When the user lowers the lid on a centrifuge rotor, something has to find the lid's centre bore and lead it down straight. That is this piece's job. The bore is a slip fit on 9 mm, and the lid wants at least 35 mm of guidance above the flat top of the tie-down knob. The knob has an M6 thread on its axis, 10 mm deep, and the guide must seat firmly on the flat round it. It spins on the axis at 5,000 rpm, so the side load is only that of a lid set down askew. It is wiped with detergent or ethanol. We build 300 rotors a year with one in each.

I turn this from 303, which cuts cleanly and resists the wipes. The body is 9 mm across and stands 42 mm above the knob; 37.5 mm of that is straight, which covers the lid's 35 mm. Its top is a full hemisphere, so a lid that arrives off centre slides into place instead of catching an edge.

Below the shoulder is an 8 mm M6 stud. The first 2 mm is relieved to 4.5 mm so that the thread runs out before the shoulder, and the shoulder can seat flat. The stud is 2 mm shorter than the hole, so it cannot bottom first. The end is chamfered to start the thread.

The model, in CadQuery:

```python
"""Guide pin. Centres the rotor's lid as it is lowered"""

import cadquery as cq

GUIDE_D, GUIDE_H, STUD_D, STUD_L = 9, 42, 6, 8

pin = (
    cq.Workplane("XZ")
    .moveTo(0, -STUD_L)
    .lineTo(STUD_D / 2 - 0.7, -STUD_L)
    .lineTo(STUD_D / 2, -STUD_L + 0.7)
    .lineTo(STUD_D / 2, -2)
    .lineTo(STUD_D / 2 - 0.75, -2)  # thread relief
    .lineTo(STUD_D / 2 - 0.75, 0)
    .lineTo(GUIDE_D / 2, 0)
    .lineTo(GUIDE_D / 2, GUIDE_H - GUIDE_D / 2)
    .tangentArcPoint((0, GUIDE_H), relative=False)
    .close()
    .revolve(360, (0, 0, 0), (0, 1, 0))
)

result = pin
```
